Water that gets into the frame of a prosthetic leg must not run down into the shin tube, where a sensor board sits. The plug closes the way just above the tube's end, which is the datum here. The tube is 34 mm outside and 30 inside. Above it the clamp has a throat 31 mm in diameter and 5 mm high, which then widens like a funnel. A 3 mm drain hole leaves the funnel in front, centred 6.5 mm up. A sensor lead of four twisted AWG 32 wires passes through the middle and must not be chafed. There is no pressure, only standing water and the shaking of each step, between -10 and 60 °C. The plug goes in by hand from above. Yearly number: 1,500.

A seal that is pushed in by hand and grips a thin lead should be soft, so the plug is moulded in TPE.

It is a shallow cup, open downward, 5 mm high to fill the throat. The rim is 31.5 mm across at the bottom and 31.3 near the top, so it is squeezed by a few tenths all round and holds without glue. Walls and roof are about 1.5 mm thick and let the rim give. The cup rests on the tube's end.

Its roof is level with the lower edge of the drain hole, so water runs off. In case some stays, the lead does not pass through the flat roof but through a neck that stands 5 mm above it. The neck has a 1.5 mm hole that closes round the wires, and a rounded foot where it meets the roof.

The neck alone does not keep out water that runs down the lead. Four round wires that just fill the hole still leave 0.55 of its 1.77 mm² open between and around them. Silicone pressed in from above would not reach the gap in the middle, which is only about 0.26 mm wide. So before the plug goes in, the wires are parted just above the neck, coated all round with neutral-cure silicone, and drawn 3 mm down into the hole while it is wet. There it fills the gaps between and around them. Once it has cured, plug and lead go in together.

CAD program (build123d, mm):

```python
"""Tube plug. A soft cup with a neck that closes round the sensor lead, above any water that stands on it.
Neutral-cure silicone, drawn into the hole with the wires, fills the gaps between them."""

from build123d import *

TUBE_PLUG_D, TUBE_PLUG_H, TUBE_PLUG_WALL, TUBE_PLUG_NECK, TUBE_PLUG_HOLE = 31, 5, 1.5, 5, 1.5  # it shuts the tube against rain


def outline(points, plane=Plane.XZ):
    """A closed sketch of lines and arcs."""
    with BuildSketch(plane) as sketch:
        with BuildLine():
            for a, b in zip(points, [*points[1:], points[0][:2]]):
                RadiusArc(a[:2], b[:2], b[2]) if len(b) > 2 else Line(a[:2], b)
        make_face()
    return sketch.sketch


def to_axis(points, bore=0):
    """An outside outline closed to the axis, or to a plain bore."""
    return outline([(bore / 2, points[0][1]), *points, (bore / 2, points[-1][1])])


rim, roof, neck = TUBE_PLUG_D / 2, TUBE_PLUG_H - TUBE_PLUG_WALL, TUBE_PLUG_HOLE / 2 + TUBE_PLUG_WALL
with BuildPart() as plug:
    revolve(to_axis([(rim - TUBE_PLUG_WALL - 1, roof), (rim - TUBE_PLUG_WALL, roof - 1, 1), (rim - TUBE_PLUG_WALL + 0.1, 0), (rim + 0.25, 0), (rim + 0.15, TUBE_PLUG_H - 0.6),
                     (rim - 0.3, TUBE_PLUG_H), (neck + 1, TUBE_PLUG_H), (neck, TUBE_PLUG_H + 1, 1), (neck - 0.3, TUBE_PLUG_H + TUBE_PLUG_NECK)], TUBE_PLUG_HOLE), Axis.Z)

result = plug.part
```
